A 40 kg spraying quadcopter stands on four legs, and this is the front right one, made 4,000 times a year. From the ground under the aircraft's centre, x forward, y left and z up, it hangs from the flat underside of the frame at z 222.5 by M4 screws at (232, -143), (209, -110) and (182, -120), and stands at z 17 on a sole 40 mm wide, centred on y -243 from x 178 to 266, which holds the end of a skid bar; 4.2 mm screws enter both at x 190 and 214. A hard landing puts 300 N upward through the sole, on rough ground and in sun, fertiliser and pesticide.

The foot lies about 119 mm outboard of the frame screws, so a landing bends the leg with 300 × 0.119 = 36 N m. A solid strut thick enough for that would sink and cool slowly in a mould. I use an open shell of PA6-GF30 instead: 3 mm walls round the edge and over the outer side, open toward the aircraft's middle.

Ten ribs, mostly in a zigzag, brace the shell. They are 1.2 to 2.4 mm thick at their free edges and thicken with the draft of 0.6 degrees to between 2 and 3.1 mm at the skin, so that core and part separate straight sideways. The three nearest the frame are as thick there as the skin, so shallow sink marks can show on the outer side; they cost looks, not strength.

Inside the bottom of the leg, the floor falls toward the open side by 0.6 degrees too. Outside the leg the foot's top slopes the other way, to suit the other half of the mould; carried on inside, it would rise about 0.2 mm toward the open side and catch the core.

The top wall is 3.6 to 4 mm thick at the three screws. The foot spreads to 88 x 40 mm, to cover the sole, and is about 4 mm thick where the two screws pass. The shell's inside corners are rounded by half the wall, because glass-filled nylon cracks from sharp ones. The foot's top meets the outside of the leg with the same 1.5 mm radius, behind the leg and along its outer side, where a sharp corner could start a crack in a hard landing. At the foot's front end the leg stands out past it by up to 0.7 mm; the small corners there stay sharp, and the drop test must show that they hold.

The landing strength still has to be proved by a drop test.

The part in CadQuery (millimetres):

```python
"""Front leg right."""

import math
import cadquery as cq

ROTOR_XY = 550
ARM_Z = 252
FRONT_HEADING = 55
FRONT_REACH = 566  # motor axis to the tube's inner end
PLATE_T = 2.5
FRAME_GAP = 54
FLOOR_Z = ARM_Z - FRAME_GAP / 2
BELLY_Z = FLOOR_Z - PLATE_T
CLEAR = {4: 4.5, 4.2: 4.5}  # ISO 273 clearance holes
DRAFT = 1
FINE_DRAFT = 0.6
SKID_Y = 243
SEAM_Z = 17
SHOE_L = 88
SHOE_W = 40
SHOE_SCREWS = (12, 36)
LEG_WALL, LEG_RIB, FOOT_T, FOOT_LAND, LEG_PAD = 3, 1.1, 4, 2, 4
LEG = dict(
    side=[(148, 230), (148, 213), (190, 196), (230, 193, 40), (307, 155, 25), (322, 128, 25), (251, 18), (264, 18), (348, 134, 20), (338, 158, 30), (246, 213, 3), (242, 230)],
    outer=[(166, BELLY_Z), (190, 192), (222, 140), (254, 18)],
    inner=[(223, 18), (223, 23), (183, 138), (147, 200), (98, BELLY_Z - 3), (98, BELLY_Z)],
    ribs=[((195, 192), (195, 224)), ((218, 190), (218, 224)), ((236, 187), (268, 202)), ((272, 200), (278, 166)), ((279, 166), (312, 176)), ((316, 174), (317, 138)),
          ((316, 134), (350, 136)), ((343, 124), (304, 104)), ((303, 102), (304, 70)), ((299, 64), (268, 48))],
    shoe=178,
)
CLAMP_L = 60
CLAMP_PITCH = 40
CLAMP_SPAN = 54
WALL_POST = (182, 120)
RIDGES, VALLEYS = 1, -1
SIDE, FRONT = "XZ", "YZ"  # outlines in (x, z), whose offset runs toward -y, and in (y, z)


def tan(degrees):
    return math.tan(math.radians(degrees))


def strip(a, b, width):
    """The outline of a rib from a to b."""
    a, b = cq.Vector(*a), cq.Vector(*b)
    side = (b - a).normalized().cross(cq.Vector(0, 0, width / 2))
    return [(p.x, p.y) for p in (a + side, b + side, b - side, a - side)]


def outline(corners, insets):
    """A closed wire through corners (x, y) or (x, y, radius). insets lists how far each side moves inward."""
    count, points = len(corners), [cq.Vector(*c[:2]) for c in corners]
    hand = math.copysign(1, sum(points[k - 1].cross(points[k]).z for k in range(count)))
    ways = [(points[(k + 1) % count] - points[k]).normalized() for k in range(count)]
    bends = []
    for k, corner in enumerate(corners):
        a, b = ways[k - 1], ways[k]
        turn = math.atan2(a.cross(b).z, a.dot(b))
        at = points[k] + (b * insets[k - 1] - a * insets[k]) * (hand / math.sin(turn))
        if len(corner) < 3 or not corner[2]:
            bends.append([at])
            continue
        r = max(corner[2] - hand * math.copysign(1, turn) * (insets[k - 1] + insets[k]) / 2, 0.4)
        run = r * abs(math.tan(turn / 2))
        bends.append([at - a * run, at + (b - a).normalized() * (r / math.cos(turn / 2) - r), at + b * run])
    edges = []
    for k, bend in enumerate(bends):
        if len(bend) == 3:
            edges.append(cq.Edge.makeThreePointArc(*bend))
        edges.append(cq.Edge.makeLine(bend[-1], bends[(k + 1) % count][0]))
    return cq.Wire.assembleEdges(edges)


def pad(corners, start, end, plane="XY", draft=0, inset=0):
    """Extrudes an outline from start to end; with draft it narrows toward the end."""
    insets = inset if isinstance(inset, list) else [inset] * len(corners)
    base = cq.Workplane(plane).workplane(offset=start).plane
    bottom = outline(corners, insets).moved(cq.Location(base))
    if draft:
        lean = tan(draft) * abs(end - start)
        far = cq.Workplane(plane).workplane(offset=end).plane
        top = outline(corners, [i + lean for i in insets]).moved(cq.Location(far))
        return cq.Workplane(obj=cq.Solid.makeLoft([bottom, top], True))
    return cq.Workplane(obj=cq.Solid.extrudeLinear(bottom, [], base.zDir * (end - start)))


def bores(places, d, start, end):
    """Vertical cones of diameter d at start, which narrow toward the end."""
    long = abs(end - start)
    way = cq.Vector(0, 0, math.copysign(1, end - start))
    cone = cq.Solid.makeCone(d / 2, d / 2 - tan(DRAFT) * long, long, cq.Vector(0, 0, start), way)
    return cq.Workplane("XY").pushPoints(places).eachpoint(lambda loc: cone.moved(loc))


def creases(part, kind):
    """The edges at which two faces meet at an angle: the RIDGES or the VALLEYS."""
    body, found = part.val(), []
    for edge in body.Edges():
        if edge.Length() <= 1e-4:
            continue
        faces = edge.ancestors(body, "Face").Faces()
        if len(faces) != 2:
            continue
        at = edge.positionAt(0.5)
        a, b = [face.normalAt(at) for face in faces]
        if a.getAngle(b) <= math.radians(3):
            continue
        # a point just above one face and below the other is in the material only at a valley
        if body.isInside(at + (a - b).normalized() * 0.02) == (kind == VALLEYS):
            found.append(edge)
    return found


def round_room(room, r):
    """Rounds the corners of the room in a moulding, which lies open toward +y; its rim and the ribs' tops stay square."""
    rim = room.faces(">Y").edges().vals()

    def on_rib(edge):
        return edge.Length() < 8 and abs(edge.endPoint().y - edge.startPoint().y) < 0.01

    edges = [e for e in creases(room, RIDGES) if not any(e.isSame(other) for other in rim) and not on_rib(e)]
    return room.newObject(edges).fillet(r)


def leg_block(depth):
    """The right-hand leg between its side and front outlines; with depth, the room in it, open toward the middle."""
    lean = tan(FINE_DRAFT) * (SKID_Y - 40)
    insets = [depth - lean] * len(LEG["side"])
    insets[-1] += (LEG["side"][0][1] - BELLY_Z + LEG_PAD - LEG_WALL + 1) * depth / LEG_WALL
    inner = [(30, LEG["inner"][0][1]), (30, LEG["inner"][-1][1])] if depth else LEG["inner"]
    webs = [depth] * (len(LEG["outer"]) - 1) + [0] * (len(inner) + 1)
    outer = [(-y, z, 120 * (0 < k < len(LEG["outer"]) - 1)) for k, (y, z) in enumerate(LEG["outer"])]
    front = pad([*outer, *((-y, z) for y, z in inner)], -420, 370, FRONT, inset=webs)
    return pad(LEG["side"], 40, 270, SIDE, draft=FINE_DRAFT, inset=insets).intersect(front)


def leg_shell():
    inner, outer, shoe = SKID_Y - SHOE_W / 2, SKID_Y + SHOE_W / 2, LEG["shoe"]

    room = leg_block(LEG_WALL)
    for a, b in LEG["ribs"]:
        edge = max([y for y, z in LEG["inner"] if z >= max(a[1], b[1])], default=90) - 5
        room = room.cut(pad(strip(a, b, LEG_RIB), edge, 260, SIDE, draft=-FINE_DRAFT))
    room = round_room(room, LEG_WALL / 2)

    foot = pad(
        [(-inner, SEAM_Z), (-outer, SEAM_Z), (-outer, SEAM_Z + FOOT_LAND), (3 - outer, SEAM_Z + FOOT_T - 0.2, 3), (-inner, SEAM_Z + FOOT_T + 0.2)],
        shoe, shoe + SHOE_L, FRONT,
    ).intersect(pad([(shoe, -inner), (shoe + 1, -outer - 1, 6), (shoe + SHOE_L - 1, -outer - 1, 6), (shoe + SHOE_L, -inner)], 0, 30))

    part = leg_block(0).union(foot)
    seam = [e for e in creases(part, VALLEYS) if abs(e.positionAt(0.5).z - SEAM_Z - FOOT_T) < 0.3]
    part = part.newObject(seam).fillet(LEG_WALL / 2)  # where the foot's top meets the leg
    part = part.cut(room)  # after the foot, so that the floor inside the leg lets the core out
    return part.cut(bores([(shoe + s, -SKID_Y) for s in SHOE_SCREWS], CLEAR[4.2] + 0.2, SEAM_Z, SEAM_Z + FOOT_T + 1))


ARM = cq.Location((ROTOR_XY, ROTOR_XY, ARM_Z), (0, 0, 1), FRONT_HEADING)
CLAMP = ARM * cq.Location((CLAMP_L / 2 - FRONT_REACH, 0, 0), (0, 0, 1), 180)
CLAMP_THROUGH = [(x, -CLAMP_SPAN / 2) for x in (-CLAMP_PITCH / 2, CLAMP_PITCH / 2)]


def front_leg_screws(side):
    clamp_holes = [(CLAMP * cq.Location((x, y, 0))).toTuple()[0][:2] for x, y in CLAMP_THROUGH]
    return [(x, side * y) for x, y in (*clamp_holes, WALL_POST)]


def make_front_leg_right():
    return leg_shell().cut(bores(front_leg_screws(-1), CLEAR[4] + 0.2, BELLY_Z, BELLY_Z - LEG_PAD - 1))


result = make_front_leg_right()
```
